- An incubator's fan draws chamber air through a slotted panel and blows it into the duct behind. This part stops the fan from drawing the duct's own air back in.
- Datum: the fan's axis and the back face of the slotted panel.
- The slots fill a round field that stays within 84 mm of the axis, both across and up.
- The impeller's blades lie between 21 and 37 mm behind the panel. They sweep a diameter of 144 mm at the front, widening to 153 mm at the rear.
- The duct's rear wall is 64 mm behind the panel. Other slots in the panel, which must stay open to the duct, begin 89 mm above the axis.
- The part is fixed to the panel's back and comes out with it.
- Damp air at 0 to 60 °C, with ethanol wiping; no load but the fan's pressure.
- One per cabinet, 1,000 a year.

Intake and duct need a wall between them with a hole that the impeller runs in. A shallow square box does this: 176 x 176 mm, 27 mm deep, open toward the panel. It is 0.76 mm stainless 304, laser cut and folded, so it stands the damp without a coating and can be welded to the panel.

Inside, the box reaches 87 mm from the axis and so encloses every slot of the fan's field. Outside, it stops 1 mm short of the other slots. Its 27 mm walls put the floor between 26 and 27 mm behind the panel, within the depth of the blades. The floor's hole is 156 mm across, which leaves almost 5 mm round the blades where they pass it, for scatter in the welding and the motor's mounting.

The four walls stop 1.5 mm short of each corner as bend relief. A little air leaks there, which is harmless beside the open ring round the blades.

The model, in CadQuery:

```python
"""Fan shroud, on the fan's axis: its floor's rear face lies on z = 0, the panel's back face on z = 27."""

import cadquery as cq

T_INOX = 0.76
SHROUD, SHROUD_R = (176, 176, 27), 78


def fold(plane, across, h, t, span):
    """Sheet folded up at both sides of a floor, over a span centred along the plane's normal."""
    side, outside = across / 2, 2 * t
    return (
        cq.Workplane(plane)
        .moveTo(-side, h)
        .lineTo(-side, outside)
        .tangentArcPoint((outside, -outside))
        .lineTo(side - outside, 0)
        .tangentArcPoint((outside, outside))
        .lineTo(side, h)
        .lineTo(side - t, h)
        .lineTo(side - t, outside)
        .tangentArcPoint((-t, -t))
        .lineTo(-side + outside, t)
        .tangentArcPoint((-t, t))
        .lineTo(-side + t, h)
        .close()
        .extrude(span / 2, both=True)
    )


def pan(w, d, h, t):
    """A floor on z = 0 with four walls folded up."""
    return fold("XZ", w, h, t, d - 4 * t).union(fold("YZ", d, h, t, w - 4 * t))


# parts the fan's intake from the duct
shroud = (
    pan(*SHROUD, T_INOX)
    .faces("<Z")
    .workplane(origin=(0, 0, 0))
    .hole(2 * SHROUD_R)
)

result = shroud
```
